Last compound gear before the output of a small gearmotor; it halves the speed twice. 80,000 a year. Heights z are along its pin, from the housing's parting plane.

- Fixed pin, 2 mm across; the gear runs free on it at 400 rpm.
- Input: a 10-tooth pinion, module 0.75, 25 degrees, 11.25 mm away, from z 0.9 to 4.95.
- Output: a 20-tooth gear of the same tooth form, 11.25 mm away, from z 5.1 to 7.9. It overhangs this gear.
- Below: a turning ring, 3.5 across, with its top at z 1.75. It stands on a 9-tooth pinion, 5.9 across, whose teeth end at z 1.25. A wheel 18.7 across on the other axis reaches up to z 0.9.
- Above: the housing's inner face at z 8.2.
- With the output blocked it carries 105 N mm for a few seconds.

The blocked output sizes this gear. Its 10-tooth pinion passes 105/3.75 = 28 N over the output gear's 2.8 mm face. At module 0.75 and a form factor of 0.34 that is 39 MPa at the root. Acetal yields at 65, so it survives, though not as a steady load.

The 20-tooth wheel has a 1.8 mm face from z 3.0 to 4.8, just under the overhanging output gear. The pinion carries on up to z 8.05, 0.15 short of the housing.

Below the wheel I add a hub, 5.8 across, down to z 1.9. It reaches the supporting ring, and it lengthens the bore to 6.15 mm. With 0.08 of play on the pin, that length keeps the wheel upright.

It is moulded in one piece. The gate sits on the hub's end face, outside the 3.5 ring. The teeth under the ring pass 0.65 below that face, or 0.5 when the hub rests on the ring, so a stub trimmed to 0.3 at most rubs on nothing.

CAD program (CadQuery, mm):

```python
"""Second gear."""

import cadquery as cq
from math import acos, cos, hypot, pi, radians, sin, tan

PIN_PLAY = 0.08
END_PLAY = 0.15  # between neighbours on a gear pin
LEAD_IN = 0.3  # on bores and shaft ends
STEP_LEAN = 0.1  # draft over a low step
PIN_D = 2
CASE_T = 18.8
CASE_WALL = 1.2
CASE_FACE = CASE_T / 2
CASE_FLOOR = CASE_FACE - CASE_WALL


class Gear:
    def __init__(self, teeth, module, pressure_angle, shift, addendum, dedendum):
        self.teeth = teeth
        self.module = module
        self.pressure_angle = pressure_angle
        self.shift = shift
        self.addendum = addendum
        self.dedendum = dedendum


COARSE = (0.75, radians(25))
SPUR_PINION, SPUR_WHEEL = Gear(10, *COARSE, 0.1, 1, 1.25), Gear(20, *COARSE, -0.1, 1, 1.25)
BACKLASH, ROOT_FILLET = 0.1, 0.3  # in mm, and in modules
SECOND_FACE = 1.8
SECOND_Z = 3
SECOND_HUB_D, SECOND_HUB_Z = 5.8, 1.9  # a long bore keeps the second gear upright on its pin


def polar(radius, angle):
    return radius * cos(angle), radius * sin(angle)


def involute(angle):
    return tan(angle) - angle


def base_radius(gear):
    return gear.module * gear.teeth / 2 * cos(gear.pressure_angle)


def tip_radius(gear):
    return gear.module * (gear.teeth / 2 + gear.shift + gear.addendum)


def tooth_angle(gear, radius):
    """Half the angle that a tooth takes up at this radius."""
    thickness = gear.module * (pi / 2 + 2 * gear.shift * tan(gear.pressure_angle)) - BACKLASH / 2
    return thickness / (gear.module * gear.teeth) + involute(gear.pressure_angle) - involute(acos(min(base_radius(gear) / radius, 1)))


def spur_gear(gear, z, height):
    """Involute teeth with rounded roots from height z up, one of them on +X."""
    root, base, tip = gear.module * (gear.teeth / 2 + gear.shift - gear.dedendum), base_radius(gear), tip_radius(gear)
    flank, foot = (base, (base + tip) / 2, tip), tooth_angle(gear, base)
    outline = cq.Workplane("XY", origin=(0, 0, z)).moveTo(*polar(base, -foot))
    for k in range(gear.teeth):
        middle, following = 2 * pi * k / gear.teeth, 2 * pi * (k + 1) / gear.teeth
        rising, falling = ([polar(r, middle + side * tooth_angle(gear, r)) for r in flank] for side in (-1, 1))
        outline = (
            outline.threePointArc(rising[1], rising[2])
            .lineTo(*falling[2])
            .threePointArc(falling[1], falling[0])
            .lineTo(*polar(root, middle + foot))
            .lineTo(*polar(root, following - foot))
            .lineTo(*polar(base, following - foot))
        )
    return (
        outline.close()
        .extrude(height)
        .edges("|Z")
        .filter(lambda e: hypot(e.Center().x, e.Center().y) < (root + base) / 2)
        .fillet(ROOT_FILLET * gear.module)
    )


wheel = spur_gear(SPUR_WHEEL, SECOND_Z, SECOND_FACE)
pinion = spur_gear(SPUR_PINION, SECOND_Z + SECOND_FACE, CASE_FLOOR - END_PLAY - SECOND_Z - SECOND_FACE)
hub = (
    cq.Workplane("XZ")
    .polyline([
        (0, SECOND_HUB_Z),
        (SECOND_HUB_D / 2, SECOND_HUB_Z),
        (SECOND_HUB_D / 2 + STEP_LEAN, SECOND_Z),
        (0, SECOND_Z),
    ])
    .close()
    .revolve(360, (0, 0, 0), (0, 1, 0))
)

result = (
    wheel.union(pinion)
    .union(hub)
    .faces("<Z")
    .workplane(origin=(0, 0, SECOND_HUB_Z))
    .hole(PIN_D + PIN_PLAY)
    .faces("<Z")
    .edges(cq.selectors.RadiusNthSelector(0))
    .chamfer(LEAD_IN)
)
```
